Keep salt, water and grit off a 38 mm brake piston as it moves out 20 mm over the life of the pads. Zero is the inner wall of a groove in the housing, 46 mm across and 3.2 mm wide. In front of the groove stands a lip with a 43 mm opening, and the housing ends at 5 mm.

The piston has its own groove, 35 mm across and 2.5 mm wide. It lies from 6.5 to 9 mm with new pads and from 26.5 to 29 mm with worn ones. With new pads the pad's back is at 11 mm, so everything between the two grooves must fold into what is left. The piston goes in after this part and may be turned when pads are changed. Splashes of glycol brake fluid and heat from the disc must not harm it. 400,000 a year.

The travel is far more than a flat lip could follow, so this is a bellows with three folds. It is EPDM, which stands glycol fluid, pressed in a split mould and stripped off its core.

The wall is 0.9 mm. Folded up, its six layers need 5.4 mm, and there are 6 mm between the housing's end and the pad. It is moulded to fit at 16 mm of the travel, so it neither stretches far on worn pads nor starts from flat.

The outer bead is 3.4 mm wide for a 3.2 mm groove and 0.3 mm oversize in radius, so it seals on three sides. Its bore is 40 mm. A bead 3.6 mm wide with a bore of 38.6 mm would be 0.3 mm from the piston only until it is fitted: the groove pushes it inward by the same 0.3 mm, and it has 14% more rubber than there is room between groove and piston, so it would drag on the piston. The bead chosen fills 90% of that room, which leaves about 0.4 mm to the piston. That is far less than the 1.5 mm that the bead would have to shrink to pass the lip, so once the piston is in, the bead cannot collapse and slip out. Up to its first fold the wall stands 0.5 mm further out in radius than at the later inner folds, so it doesn't narrow the bead's bore, and it still clears the lip.

The inner bead is 33.8 mm across for the 35 mm groove and grips by its own stretch.

The part in FreeCAD (millimetres):

```python
"""Piston boot."""

import math

import FreeCAD as App
import Part
from FreeCAD import Vector

MOUTH = 36
BOOT_SEAT_D = 46
BOOT_SEAT = 31
BOOT_SEAT_W = 3.2
BORE_FLOOR = -3
WORN = 16
PISTON_D = 38
PISTON_L = 45
PISTON_Y = BORE_FLOOR + PISTON_L + WORN
BOOT_GROOVE_D, BOOT_GROOVE, BOOT_GROOVE_W = 35, 2, 2.5
RUBBER = 0.9


def turn(wire):
    """The closed section turned about the Z axis."""
    return Part.Face(wire).revolve(Vector(0, 0, 0), Vector(0, 0, 1), 360)


def ring(corners):
    """A bead: the section's corners (x, z) turned about the Z axis."""
    points = [Vector(x, 0, z) for x, z in corners]
    return turn(Part.makePolygon(points + points[:1]))


def rounded_path(points, radius):
    """An open polyline with an arc at every inner corner."""
    edges = []
    last = points[0]
    for before, corner, after in zip(points, points[1:], points[2:]):
        a = (before - corner).normalize()
        b = (after - corner).normalize()
        half = a.getAngle(b) / 2
        setback = radius / math.tan(half)
        inward = (a + b).normalize()
        first = corner + a * setback
        middle = corner + inward * (radius / math.sin(half) - radius)
        second = corner + b * setback
        edges.append(Part.LineSegment(last, first).toShape())
        edges.append(Part.Arc(first, middle, second).toShape())
        last = second
    edges.append(Part.LineSegment(last, points[-1]).toShape())
    return Part.Wire(edges)


def skin(middle, radius, *beads):
    """A thin rubber wall along a zigzag, with its beads."""
    path = rounded_path([Vector(x, 0, z) for x, z in middle], radius)
    wall = turn(path.makeOffset2D(RUBBER / 2))
    return wall.multiFuse([ring(bead) for bead in beads]).removeSplitter()


def piston_boot():
    """The outer bead lies behind the housing's lip, where the piston traps it."""
    seat, root, valley, peak = BOOT_SEAT_D / 2 + 0.3, BOOT_GROOVE_D / 2 - 0.6, PISTON_D / 2 + 1, PISTON_D / 2 + 6
    end, start, bead = PISTON_Y - BOOT_SEAT - BOOT_GROOVE, MOUTH - BOOT_SEAT, (-0.1, BOOT_SEAT_W + 0.1)
    folds = [(valley if k % 2 == 0 else peak, start + 1 + k * (end - start - 2.5) / 6) for k in range(6)]
    neck = valley + 0.5  # keeps the wall out of the outer bead's bore
    return skin([(neck, 2), (neck, start + 1), *folds[1:], (valley - 0.5, end - 1.2), (root + 1, end - 1.2)], 0.8,
                [(valley, bead[0]), (seat, bead[0]), (seat, bead[1]), (valley, bead[1])],  # leaves the rubber room beside the piston
                [(root, end), (root, end - BOOT_GROOVE_W), (root + 3, end - BOOT_GROOVE_W), (root + 3, end)])


result = piston_boot()
Part.show(result)
```
